A plate must close the cage of a generator set's fan belt toward the engine against a 12 mm test finger, in dust and shaking; 400 a year. Seen from the front, from the crankshaft's axis (right, up), it sits on three bosses tapped M6 at (−62, 66), (45, 78) and (−70, 124), the crank pulley turns 4 mm in front, and the cage's outer edge is drawn tight round circles of radius 72 mm at (0, 0), 50 at (165, 130), 67 at (−22, 206) and 47 at (−42, 0). Through it pass a 50 mm hub at the origin, a 54 mm hub at (−24, 206) and the charger's 26 mm hub at (165, 130), which swings in to (142, 148) to free the belt and out by 15 mm, with its 60 mm pulley already on. The charger's housing lies behind: its 36 mm nose is 1 mm off, and from there its face slopes back to 9 mm at 108 mm across, where the corner is rounded by 14 mm.

Only 4 mm lies between the bosses and the turning crank pulley, so the plate must be thin and flat. I cut it by laser from 2 mm DC01, which leaves 2 mm to the pulley, and paint it. Its outline follows the cage.

The three bosses alone don't hold the plate well enough against shaking. The charger's end hangs 181 mm beyond the nearest of them. Taken roughly as a 2 mm steel strip clamped there, it swings at 0.162 × 0.002 × 5170 / 0.181² = 51 Hz, and the four-cylinder engine fires 50 times a second at 1500 rpm, so the end can rattle and crack. So the plate has a fourth hold: a 9 mm hole at (110, 84), in line with the charger's M8 pivot bolt. The engine comes with this bolt 80 mm long, its head seated 47 mm behind the plate. I ask the designer of the charger's mounting for one 130 mm long instead, and for a steel sleeve 47 mm long, 16 mm outside and 9 mm inside. Put in from the front through the plate and the sleeve, the bolt ties the plate to the engine; its nut at the rear still frees the charger to swing. Its head stands 5 mm in front of the plate, inside the belt's loop and clear of all that turns. The end then hangs 122 mm and swings at about 113 Hz. That is well above 50, but not far from the weaker shaking at twice the firing rate, so this end is watched on the first set too. The cage is no firm hold there, as it is only welded wire.

The fan's end hangs 162 mm beyond its nearest screw, which gives about 64 Hz by the same sum. That is still near 50, so this end must be watched on the first set, running under load, before more plates are cut.

The crank and fan hubs pass through 60 mm holes, with 5 mm and 3 mm all round; a finger cannot enter.

The charger's opening has a round part of 33 mm radius, so the plate goes on over the 60 mm pulley with 3 mm to spare, and the hub can swing out by 15 mm: 15 + 13 = 28 mm. From there it narrows to a radius of 15 mm at the hub's inner position, 2 mm more than the hub. Without this tail the charger could not swing in to let the belt off.

The charger's housing covers this opening, but with the charger fully out about 14 mm opens at the tail's end. A finger can then pass, so a small shield is needed there.

The part in FreeCAD (millimetres):

```python
"""Belt guard back. Shuts the cage toward the engine; a notch lets the charger's shaft swing in."""

import math
import FreeCAD as App
import Part
from FreeCAD import Vector

FORE = Vector(1, 0, 0)
CLEAR = {3: 3.4, 4: 4.5, 5: 5.5, 6: 6.6, 8: 9, 10: 11, 12: 13.5}
CHARGER = (165, 130)
FAN = (-24, 206)
CHARGER_PULLEY_R = 28
CHARGER_PIVOT = (110, 84)
CHARGER_SWING = (-12, 24)
FOOT_HALF = 97
WIRE_D = 4
SPOKE_D = 5
WELD_SET_DOWN = 0.2
SPOKE_LIFT = (WIRE_D + SPOKE_D) / 2 - WELD_SET_DOWN
CAGE_BACK_T = 2
CAGE_BACK_SCREWS = [(-62, 66), (45, 78), (-70, 124)]
STRAP_T = 3
CAGE_Y = STRAP_T + SPOKE_D / 2 + SPOKE_LIFT - FOOT_HALF
CAGE = [((0, 0), 70), (CHARGER, 48), ((CAGE_Y + 65, FAN[1]), 65), ((CAGE_Y + 45, 0), 45)]


def turn(v, angle):
    """A vector turned about the x axis, in degrees."""
    return App.Rotation(FORE, angle).multVec(v)


def strands(wheels, grow=0):
    """The straight runs (start, end) of a belt round wheels [(centre, radius)], listed anticlockwise; one of negative radius presses on its back."""
    rims = [(Vector(0, *c), r + grow) for c, r in wheels]
    runs = []
    for (a, ra), (b, rb) in zip(rims, rims[1:] + rims[:1]):
        along = b - a
        n = turn(along, -math.degrees(math.acos((ra - rb) / along.Length))).normalize()
        runs.append((a + n * ra, b + n * rb))
    return runs


def wrap(wheels, grow=0):
    """The outline drawn tight round such wheels."""
    straights = strands(wheels, grow)
    edges = []
    for (start, end), (following, after), (c, r) in zip(
        straights, straights[1:] + straights[:1], wheels[1:] + wheels[:1]
    ):
        # The change of direction points from the wheel's centre to the middle of its arc
        out = ((end - start).normalize() - (after - following).normalize()).normalize()
        middle = Vector(0, *c) + out * abs(r + grow)
        edges.append(Part.makeLine(start, end))
        edges.append(Part.Arc(end, middle, following).toShape())
    return Part.Face(Part.Wire(edges))


pivot = Vector(0, *CHARGER_PIVOT)
slack = pivot + turn(Vector(0, *CHARGER) - pivot, CHARGER_SWING[1])

back = wrap(CAGE, WIRE_D / 2).extrude(FORE * CAGE_BACK_T)
notch = wrap([(CHARGER, CHARGER_PULLEY_R + 5), ((slack.y, slack.z), 15)])
back = back.cut(notch.extrude(FORE * CAGE_BACK_T))
# The charger's pivot bolt is the plate's fourth hold
for d, places in ((60, [(0, 0), FAN]), (CLEAR[6], CAGE_BACK_SCREWS), (CLEAR[8], [CHARGER_PIVOT])):
    for place in places:
        back = back.cut(Part.makeCylinder(d / 2, CAGE_BACK_T, Vector(0, *place), FORE))

result = back
Part.show(result)
```
